A telescope's lid swings on two arms. A motor drives one; the part carries the other, undriven arm.

Measure everything from the outer face of the bracket, inward along the hinge axis.

- Bracket: aluminium, from 0 to 10 mm, with a bore of 32.1 mm and four holes of 5.5 mm on a 44 mm circle. M5 × 18 screws come through from the inner side.
- Arm: aluminium, from 17 to 31 mm, with a bore of 12.05 mm. It turns on the part through 95°.
- The arm must not drift toward the bracket and rub on the screw heads, which reach to 15 mm.
- Load: up to 100 N across the axis in launch.
- Vacuum, no grease near the optics, and a few dozen movements in all.
- Two a year.

The arm needs a journal that runs dry against aluminium, so the part is phosphor bronze, which doesn't seize on it as another aluminium part might. It is round throughout and is turned in one piece.

A flange 56 across and 10 thick lies against the bracket's outer face. Its four M5 threads take 8 of each screw. A boss of 32 fills the bracket's bore with 0.1 of play and carries the side load, so the screws don't have to.

The boss runs on to 16.7, which is 0.3 short of the arm. That shoulder stops the arm before it can reach the screw heads at 15.

The journal is 12 across and ends at 32, 1 beyond the arm, so the whole bore is carried. At 100 N the pressure is 0.6 MPa (100 ÷ (12 × 14)).

The model, in FreeCAD:

```python
"""Cover pivot. The idle end of the cover's axis; it has the gear motor's face, boss and shaft."""

import math
import FreeCAD as App
import Part
from FreeCAD import Vector

LEAD_IN = 0.5
ARM_Y = 80
ARM_T = 14
TRUNNION_Y = 94
TRUNNION_T = 10


def circle_of(diameter, count, first=0):
    turns = [math.radians(first + 360 * k / count) for k in range(count)]
    return [(diameter / 2 * math.cos(t), diameter / 2 * math.sin(t)) for t in turns]


PLANETARY_GEAR_MOTOR_SHAFT = 12  # shaft diameter
PLANETARY_GEAR_MOTOR_E = 32  # shaft length from the front face
PLANETARY_GEAR_MOTOR_BOSS = 32  # centring boss diameter
PLANETARY_GEAR_MOTOR_PCD = 44  # bolt circle


def drill(shape, spots, d, depth, z=0):
    """Holes from height z downward."""
    return shape.cut([Part.makeCylinder(d / 2, depth, Vector(x, y, z - depth)) for x, y in spots])


def turned(*points):
    """The half section (radius, height) of a round piece."""
    corners = [Vector(x, 0, z) for x, z in points]
    return Part.Face(Part.makePolygon(corners + corners[:1]))


r, boss, tip = PLANETARY_GEAR_MOTOR_SHAFT / 2, PLANETARY_GEAR_MOTOR_BOSS / 2, PLANETARY_GEAR_MOTOR_E
shoulder = TRUNNION_Y + TRUNNION_T - ARM_Y - ARM_T / 2 - 0.3
half = turned((0, -10), (28, -10), (28, 0), (boss, 0), (boss, shoulder - 1), (boss - 1, shoulder), (r, shoulder), (r, tip - LEAD_IN), (r - LEAD_IN, tip), (0, tip))
pivot = half.revolve(Vector(0, 0, 0), Vector(0, 0, 1), 360)
pivot = drill(pivot, circle_of(PLANETARY_GEAR_MOTOR_PCD, 4, 45), 5, 10)

result = pivot
Part.show(result)
```
